Stand that holds a tabletop optical profiler's head above its sample stage, steady to nanometres. Origin: bench under the optical axis; x right, y back, mm.

- Head drive, 13.4 kg, on face y 98 with the facing plate between: M8 at x ±73, z 437/557; dowels 8 at z 497.
- Facing plate, 5 thick: M4 at x ±73, z 467/527; two sockets at x 107, z 465/522, wired from behind.
- Seat plate, stage and sample, 9.5 kg: flange 200 square at z 103.5, M4 at ±82; body 120 square to z 96. Square to face y 98.
- Stage reaches y 116.
- Feet: M8 at x ±215, y −110/232, z 17.
- Floor plate with electronics: M4 at x ±170, y −120/60/240.
- Rear panel, y 275: M3 at x ±104, z 30.5/54.5.
- Buttons: 22, front, z 76; M50 x 1, right, y 145, z 485.
- Cable-duct holders: M4 at x 66, z 452/482; M3 at x 128/151, y 82, z 63.
- Earth screw, from below: M4 at x −82, y 205, z 63.
- 120 a year; under 20 kg; machine's tooling €30,000.

The drive's face lies at y 98, but the stage reaches y 116. So a bridge on two hollow legs passes over the stage's rear, and no column has to stand behind it.

I sand-cast the stand in A356. It needs only patterns and core boxes, which suits 120 a year. It should weigh about 17 kg, still to be checked on a scale; iron would make that 17 x 7.2 / 2.7 = 45 kg.

Walls are 6 mm, with four ribs under the deck that cross at the seat's screws. The core is held through a 320 x 370 mm floor opening, which later admits the electronics, and through a 110 x 128 mm opening in the bridge. Behind the drive's face the metal is 20 mm thick, for the M8 threads.

The stage's seat is a pad 1.5 mm above the deck. A cutter reaches it from the front, although the bridge overhangs its rear edge. Seat and bridge face are milled in one clamping, which makes them square.

The part in CadQuery (millimetres):

```python
"""Stand casting."""

import math
import cadquery as cq

UP, DOWN, LEFT, RIGHT, FRONT, BACK = (cq.Vector(*v) for v in ((0, 0, 1), (0, 0, -1), (-1, 0, 0), (1, 0, 0), (0, -1, 0), (0, 1, 0)))
FAR = 700  # beyond every piece
PITCH = {2: 0.4, 2.5: 0.45, 3: 0.5, 4: 0.7, 5: 0.8, 6: 1, 8: 1.25}
CLEARANCE = {2: 2.4, 2.5: 2.9, 3: 3.4, 4: 4.5, 5: 5.5, 6: 6.6, 8: 9}
SUNK_HEAD = 2.24  # countersunk head over thread
BLIND_THREAD = {3: 8, 4: 10}  # depths in the casting
DOWEL_GRIP = 0.02  # dowel holes in aluminium are reamed so much under size
STAND_HALF, STAND_FRONT, STAND_BACK, STAND_TOP = 261, -201, 340, 575  # half width and front at the sharp foot of the plinth
PLINTH_Z, PLINTH_TOP, PLINTH_R, PLINTH_LEAN = 17, 52, 52, 17
DECK_Z, DECK_HALF, DECK_FRONT, DECK_LEAN = 102, 197.5, -143, 14
DECK_END, DECK_FALL, NICHE_Y = 110, 10, 275  # the deck falls between the legs to the connector wall
RIM_LEAN, RIM_W, RIM_R, COVE_R = 13.5, 36, 40, 35  # the band that runs along the plinth and up behind each leg
BACK_LEAN, HEEL_R, CROWN_R = 14, 60, 28
LEG_Y, LEG_LEAN, LEG_SPLAY, LEG_FOOT_R, LEG_NECK_R, LEG_BLEND_R = 155.5, 5, 14.5, 22, 10, 130
WINDOW_HALF, WINDOW_LEAN, WINDOW_TOP, WINDOW_R = 133, 6, 406, 8
BRIDGE_HALF, BRIDGE_Y, BRIDGE_Z = 136, 98, 419
STAND_EDGE_R = 4
STAND_WALL, STAND_FLOOR, CAST_FILLET, CAST_DRAFT = 6, 7, 3, 2
HATCH_X, HATCH_Y, HATCH_R = 160, (-125, 245), 25  # core opening in the floor
RIB_AT, RIB_Z, RIB_TIP = 82, 68, 4.5
SEAT_BOSS_D, FOOT_BOSS_D, FOOT_BOSS_H, SMALL_BOSS_D, BOSS_TIP_Z = 18, 20, 16, 14, 63
BOND_Y, RIB_TIES = 205, {"inner rib": 128, "outer rib": 151}  # the casting's earth screw and cable ties, on the ribs
BRIDGE_PAD, BRIDGE_CORE = (86, 20), (55, (432, 560), 15)  # pad behind the bridge's face and its core opening
BRIDGE_PLATE_SCREWS = (73, (467, 527))
MOUNT_X, MOUNT_Z, DOWEL_Z = 73, (437, 557), 497  # four M8 and two dowels carry the scan drive
CABLE_PORT, CABLE_PORT_R = ((96, 118), (436, 540)), 6  # window behind the bridge's two sockets
FOOT_X = 215
FOOT_Y = (-110, 232)
SEAT, SEAT_T, SEAT_Z, SEAT_R = 200, 10, 106, 8
SEAT_FLANGE, SEAT_BODY, SEAT_PLAY, SEAT_DRAFT, SEAT_COVE_R = 2.5, 120, 2, 30, 2  # the plate's flange lies on a raised pad, and its body hangs free in a cast recess
SEAT_PAD_Z, SEAT_FLOOR = SEAT_Z - SEAT_FLANGE, SEAT_Z - SEAT_T - SEAT_PLAY
SEAT_THREAD, SEAT_TAP_ROOM = 11, 6  # the pad's threads are cut from below, through wider holes
FLOOR_SCREWS = (170, (-120, 60, 240))
BUTTON_Y, BUTTON_Z, BUTTON_SCOOP, BUTTON_PANEL, BUTTON_HOLE, BUTTON_BOSS_R = -144, 76, 34, 6, 22.2, 5
STOP_Y = 145
STOP_Z = 485
STOP_CUP_D = 55
STOP_CUP_THREAD = 50
PANEL_Z = 42.5
PANEL_SCREWS = (104, 12)
PANEL_WINDOW = (95, 31, 5)  # half width, height and corner of the opening behind the panel
HOLDER_SCREWS = (66, (452, 482))


def tan(degrees):
    return math.tan(math.radians(degrees))


def cos(degrees):
    return math.cos(math.radians(degrees))


def both(*values):
    """Each value to either side of zero."""
    return [side * v for v in values for side in (-1, 1)]


def grid(xs, ys, zs):
    """Every point of these coordinates; each is a number or several."""
    xs, ys, zs = ([v] if isinstance(v, (int, float)) else v for v in (xs, ys, zs))
    return [cq.Vector(x, y, z) for x in xs for y in ys for z in zs]


def row(middle, pitch, count):
    return [middle + (k - (count - 1) / 2) * pitch for k in range(count)]


def shifted(points, by):
    return [p + by for p in points]


def placed(solid, points, way):
    """A copy of the solid at each of the points, with its z axis that way."""
    across = BACK if abs(way.x) > 0.99 else RIGHT
    return cq.Workplane("XY").newObject([solid.moved(cq.Location(cq.Plane(p, across, way))) for p in points])


def turned(points, way, profile):
    """Round tools at the points, from a profile of (radius, depth)."""
    tool = cq.Workplane("XZ").polyline(profile).close().revolve(360, (0, 0), (0, 1))
    return placed(tool.val(), points, way)


def block(xs, ys, zs, r, about="Z"):
    """A block or pocket between limits, with the corners along one axis rounded."""
    (x0, x1), (y0, y1), (z0, z1) = sorted(xs), sorted(ys), sorted(zs)
    solid = cq.Solid.makeBox(x1 - x0, y1 - y0, z1 - z0, cq.Vector(x0, y0, z0))
    return cq.Workplane(obj=solid).edges("|" + about).fillet(r)


def bore(points, way, d, depth):
    return placed(cq.Solid.makeCylinder(d / 2, depth), points, way)


def drill(points, way, d, depth):
    """Blind holes that end in the drill's point."""
    return turned(points, way, [(0, 0), (d / 2, 0), (d / 2, depth), (0, depth + d / 2 / tan(59))])


def tap(points, way, m, depth):
    """Blind threads, with the core drilled three pitches further."""
    core, end = (m - PITCH[m]) / 2, depth + 3 * PITCH[m]
    return turned(points, way, [(0, 0), (m / 2, 0), (m / 2, depth), (core, depth), (core, end), (0, end + core / tan(59))])


def countersink(points, way, m, depth):
    head, hole = SUNK_HEAD * m / 2, CLEARANCE[m] / 2
    return turned(points, way, [(0, 0), (head, 0), (hole, head - hole), (hole, depth), (0, depth)])


def outline(plane, corners):
    """A closed face through corners (u, v) or (u, v, radius)."""
    points = [plane.toWorldCoords(tuple(c[:2])) for c in corners]
    face = cq.Face.makeFromWires(cq.Wire.makePolygon(points, close=True))
    for point, corner in zip(points, corners):
        if len(corner) > 2:
            nearest = min(face.Vertices(), key=lambda v: (v.Center() - point).Length)
            face = face.fillet2D(corner[2], [nearest])
    return face


def prism(axis, span, corners):
    """An outline drawn across an axis and extruded along it: (y, z) for x, (x, z) for y."""
    plane, way = {"x": ("YZ", RIGHT), "y": ("XZ", BACK)}[axis]
    face = outline(cq.Plane.named(plane, way * min(span)), corners)
    return cq.Workplane(obj=cq.Solid.extrudeLinear(face, way * (max(span) - min(span))))


def mirrored(corners):
    """A half outline and its other side."""
    return [*corners, *((-c[0], *c[1:]) for c in reversed(corners))]


def middle(edge):
    return edge.positionAt(0.5)


def creases(body, least=3):
    """The edges at which faces meet at an angle."""
    shape, found = body.val(), []
    for edge in shape.Edges():
        sides = edge.ancestors(shape, "Face").Faces()
        if len(sides) == 2:
            a, b = (face.normalAt(middle(edge)) for face in sides)
            if math.degrees(a.getAngle(b)) > least:
                found.append(edge)
    return found


def back_y(z, inset=0):
    """The leaning back of the stand, which runs into the heel."""
    return STAND_BACK - HEEL_R + (HEEL_R - inset) / cos(BACK_LEAN) - (z - PLINTH_Z - HEEL_R) * tan(BACK_LEAN)


def stand_hull(wall):
    """The leaning planes that bound plinth and rims."""
    low, top = PLINTH_Z + (STAND_FLOOR if wall else 0), STAND_TOP - wall
    front = [(STAND_FRONT + wall / cos(PLINTH_LEAN) + (z - PLINTH_Z) * tan(PLINTH_LEAN), z) for z in (top, low)]
    hull = prism("x", both(FAR), [*front, (back_y(low, wall), low, HEEL_R - wall), (back_y(top, wall), top, CROWN_R - wall)])
    hull = hull.intersect(prism("y", both(FAR), mirrored([(STAND_HALF - wall / cos(RIM_LEAN) - (z - PLINTH_Z) * tan(RIM_LEAN), z) for z in (0, FAR)])))
    corners = [e for e in hull.edges().vals() if middle(e).y < 0 and low + 1 < middle(e).z < top - 1]
    hull = hull.newObject(corners).fillet(PLINTH_R - wall)
    if not wall:
        hull = hull.newObject(creases(hull)).fillet(STAND_EDGE_R)
    return hull


def stand_core(wall):
    """Deck, legs and bridge, coved into an oversize plinth and rim."""
    deck, under, top = DECK_Z - wall, BRIDGE_Z + wall, STAND_TOP + COVE_R
    leg = [(LEG_Y + wall - (z - DECK_Z) * tan(LEG_LEAN), z, r) for z, r in ((deck, LEG_FOOT_R + wall), (under, LEG_NECK_R + wall))]
    front = [(DECK_FRONT + wall / cos(DECK_LEAN) + (z - DECK_Z) * tan(DECK_LEAN), z) for z in (0, deck)]
    waist = DECK_Z + (DECK_HALF - BRIDGE_HALF) / tan(LEG_SPLAY)
    ledge, rim, reach = PLINTH_TOP - wall, RIM_W - wall, STAND_BACK + HEEL_R
    core = prism("x", both(FAR), [*front, *leg, (BRIDGE_Y + wall, under), (BRIDGE_Y + wall, top), (reach, top), (reach, 0)])
    core = core.intersect(prism("y", both(FAR), mirrored([(DECK_HALF - wall + DECK_Z * tan(LEG_SPLAY), 0), (BRIDGE_HALF - wall, waist, LEG_BLEND_R + wall), (BRIDGE_HALF - wall, top)])))
    edges = [e for e in creases(core) if 1 < middle(e).z < top - 1 and middle(e).y < reach - 1]
    core = core.newObject(edges).fillet(STAND_EDGE_R)
    core = core.union(prism("x", both(reach), [(-reach, 0), (-reach, ledge), (back_y(ledge, rim), ledge, RIM_R + wall), (back_y(top, rim), top), (reach, top), (reach, 0)]))
    coves = [e for e in creases(core) if 1 < middle(e).z < top - 1 and max(abs(middle(e).x), abs(middle(e).y)) < reach - 1]
    return core.newObject(coves).fillet(COVE_R + wall)


def stand_window(wall):
    """The room between the legs."""
    slope = [(y, DECK_Z - wall / cos(DECK_FALL) - (y - DECK_END) * tan(DECK_FALL)) for y in (0, NICHE_Y - wall)]
    window = prism("x", both(FAR), [slope[0], (*slope[1], WINDOW_R + STAND_EDGE_R - wall), (NICHE_Y - wall, 0), (FAR, 0), (FAR, WINDOW_TOP + wall), (0, WINDOW_TOP + wall)])
    window = window.intersect(prism("y", (0, FAR), mirrored([(WINDOW_HALF + wall - (z - DECK_Z) * tan(WINDOW_LEAN), z) for z in (0, FAR)])))
    edges = [e for e in creases(window) if 1 < middle(e).y < FAR - 1 and middle(e).z > 1]
    return window.newObject(edges).fillet(WINDOW_R + wall)


def stand_body(wall=0):
    """The casting's outside or, with its wall, the room within."""
    body = stand_core(wall).intersect(stand_hull(wall)).cut(stand_window(wall))
    return body.newObject(creases(body)).fillet(CAST_FILLET)


FOOT_SPOTS = grid(both(FOOT_X), FOOT_Y, PLINTH_Z)
FLOOR_SPOTS = grid(both(FLOOR_SCREWS[0]), FLOOR_SCREWS[1], 0)
SEAT_SPOTS = grid(both(RIB_AT), both(RIB_AT), 0)
MOUNT_SPOTS, DOWEL_SPOTS = grid(both(MOUNT_X), BRIDGE_Y, MOUNT_Z), grid(both(MOUNT_X), BRIDGE_Y, DOWEL_Z)
BRIDGE_PLATE_SPOTS = grid(both(BRIDGE_PLATE_SCREWS[0]), BRIDGE_Y, BRIDGE_PLATE_SCREWS[1])
PANEL_SPOTS = grid(both(PANEL_SCREWS[0]), NICHE_Y, row(PANEL_Z, 2 * PANEL_SCREWS[1], 2))
BOND_SPOT, RIB_TIE_SPOTS = cq.Vector(-RIB_AT, BOND_Y, BOSS_TIP_Z), grid(RIB_TIES.values(), RIB_AT, BOSS_TIP_Z)
HOLDER_SPOTS = grid(HOLDER_SCREWS[0], BRIDGE_Y, HOLDER_SCREWS[1])
BUTTON_SPOT, STOP_SPOT = cq.Vector(0, BUTTON_Y, BUTTON_Z), cq.Vector(BRIDGE_HALF - 0.5, STOP_Y, STOP_Z)


def cast_boss(points, way, d, length):
    """Bosses that widen from their tips by the draft."""
    cone = cq.Solid.makeCone(d / 2, d / 2 + length * tan(CAST_DRAFT), length)
    return placed(cone.rotate(cq.Vector(0, 0, 0), UP, 45), points, way)


def cast_block(half, r, z0, z1, grown):
    """A square with round corners that grows all round from one height to another."""
    sections = [outline(cq.Plane.named("XY", UP * z), mirrored([(half + more, y, r + more) for y in both(half + more)])) for z, more in ((z0, 0), (z1, grown))]
    return cq.Workplane(obj=cq.Solid.makeLoft([s.outerWire() for s in sections], True))


def seat_pad(body):
    """The stage's datum. The bridge overhangs it, so it stands proud of the deck, where a cutter reaches it from the front."""
    low, slope = DECK_Z - 1, tan(SEAT_DRAFT)
    recess = cast_block(SEAT_BODY / 2 + SEAT_PLAY, 2 * SEAT_R + SEAT_PLAY, SEAT_FLOOR, SEAT_Z + SEAT_T, (SEAT_Z + SEAT_T - SEAT_FLOOR) * slope)
    recess = recess.edges("<Z").fillet(CAST_FILLET)
    grown = (SEAT_PAD_Z - low) * slope
    reach = SEAT / 2 + grown + 1
    return (
        body.union(cast_block(SEAT / 2 + grown, SEAT_R + grown, low, SEAT_PAD_Z, -grown))
        .edges(cq.selectors.BoxSelector((-reach, -reach, low), (reach, reach, DECK_Z + 0.1)))
        .fillet(SEAT_COVE_R)
        .cut(recess)
    )


def stand_ribs():
    """The ribs under the deck, with the bosses for the seat plate, the earth screw and the cable ties"""
    root = RIB_TIP / 2 + (DECK_Z - RIB_Z) * tan(CAST_DRAFT)
    ribs = cq.Workplane("XY")
    for at in both(RIB_AT):
        section = [(at + u, *rest) for u, *rest in mirrored([(RIB_TIP / 2, RIB_Z, 2), (root, DECK_Z)])]
        ribs = ribs.union(prism("y", (STAND_FRONT, STAND_BACK), section))
        ribs = ribs.union(prism("x", both(STAND_HALF), section))
    ribs = ribs.union(cast_boss(shifted(SEAT_SPOTS, UP * BOSS_TIP_Z), UP, SEAT_BOSS_D, DECK_Z - BOSS_TIP_Z))
    ribs = ribs.union(cast_boss([BOND_SPOT, *RIB_TIE_SPOTS], UP, SMALL_BOSS_D, DECK_Z - BOSS_TIP_Z))
    edges = [e for e in creases(ribs) if BOSS_TIP_Z + 1 < middle(e).z < DECK_Z - 1 and abs(middle(e).x) < DECK_HALF and DECK_FRONT < middle(e).y < NICHE_Y]
    return ribs.newObject(edges).fillet(CAST_FILLET)


def stand_pads():
    """What thickens the walls over the feet, behind the bridge's face and under the seat plate"""
    under = SEAT_FLOOR - STAND_WALL
    return (
        cast_block(SEAT_BODY / 2 + SEAT_PLAY + STAND_WALL / 2, 2 * SEAT_R + STAND_WALL, under, DECK_Z, DECK_Z - under)
        .edges("<Z")
        .fillet(STAND_WALL)
        .union(cast_boss(shifted(FOOT_SPOTS, UP * FOOT_BOSS_H), DOWN, FOOT_BOSS_D, FOOT_BOSS_H))
        .union(block(both(BRIDGE_PAD[0]), (0, BRIDGE_Y + BRIDGE_PAD[1]), (WINDOW_TOP, STAND_TOP), STAND_WALL))
    )


def button_boss():
    """The wall round the front button's scoop"""
    return (
        cq.Workplane("XZ", origin=(BUTTON_SPOT + BACK * BUTTON_PANEL).toTuple())
        .circle(BUTTON_SCOOP / 2 + STAND_WALL)
        .extrude(COVE_R)
        .edges(">Y")
        .fillet(BUTTON_BOSS_R)
    )


def stand_room():
    """The core of the casting: the room within, less ribs, pads and bosses"""
    room = stand_body(STAND_WALL)
    for metal, radius in ((button_boss(), CAST_FILLET), (stand_pads(), CAST_FILLET), (stand_ribs(), STAND_WALL / 3)):
        # only the edges where the metal meets the room are rounded
        old = cq.Compound.makeCompound([*room.edges().vals(), *metal.edges().vals()])
        room = room.cut(metal)
        seams = [e for e in room.edges().vals() if cq.Vertex.makeVertex(*middle(e).toTuple()).distance(old) > 0.01]
        room = room.newObject(seams).fillet(radius)
    return room


stand = seat_pad(stand_body()).cut(stand_room())

# underside
stand = (
    stand.cut(block(both(HATCH_X), HATCH_Y, (0, PLINTH_Z + STAND_FLOOR + 1), HATCH_R))
    .cut(bore(FLOOR_SPOTS, UP, 4, PLINTH_Z + STAND_FLOOR + 1))
    .cut(bore(FOOT_SPOTS, UP, 8, FOOT_BOSS_H))
    .cut(tap([BOND_SPOT], UP, 4, BLIND_THREAD[4]))
    .cut(tap(RIB_TIE_SPOTS, UP, 3, BLIND_THREAD[3]))
)

# deck
stand = (
    stand.cut(bore(SEAT_SPOTS, UP, 4, SEAT_Z))
    .cut(drill(SEAT_SPOTS, UP, SEAT_TAP_ROOM, SEAT_PAD_Z - SEAT_THREAD))
    .cut(bore([BUTTON_SPOT], FRONT, BUTTON_SCOOP, COVE_R))
    .cut(bore([BUTTON_SPOT], BACK, BUTTON_HOLE, BUTTON_PANEL + 1))
)

# bridge
stand = (
    stand.cut(block(both(BRIDGE_CORE[0]), (0, BRIDGE_Y + BRIDGE_PAD[1] + 1), *BRIDGE_CORE[1:], "Y"))
    .cut(block(CABLE_PORT[0], (0, BRIDGE_Y + STAND_WALL + 1), CABLE_PORT[1], CABLE_PORT_R, "Y"))
    .cut(bore(MOUNT_SPOTS, BACK, 8, BRIDGE_PAD[1] + 1))
    .cut(bore(DOWEL_SPOTS, BACK, 8 - DOWEL_GRIP, BRIDGE_PAD[1] + 1))
    .cut(tap(BRIDGE_PLATE_SPOTS, BACK, 4, BLIND_THREAD[4]))
    .cut(countersink(HOLDER_SPOTS, BACK, 4, BRIDGE_PAD[1] + 1))
    .cut(bore([STOP_SPOT], RIGHT, STOP_CUP_D + 1, STAND_WALL))
    .cut(bore([STOP_SPOT], LEFT, STOP_CUP_THREAD, 2 * STAND_WALL))
)

# connector wall
stand = (
    stand.cut(block(both(PANEL_WINDOW[0]), (NICHE_Y - 2 * STAND_WALL, NICHE_Y + 1), row(PANEL_Z, PANEL_WINDOW[1], 2), PANEL_WINDOW[2], "Y"))
    .cut(bore(PANEL_SPOTS, FRONT, 3, STAND_WALL + 1))
)

result = stand
```
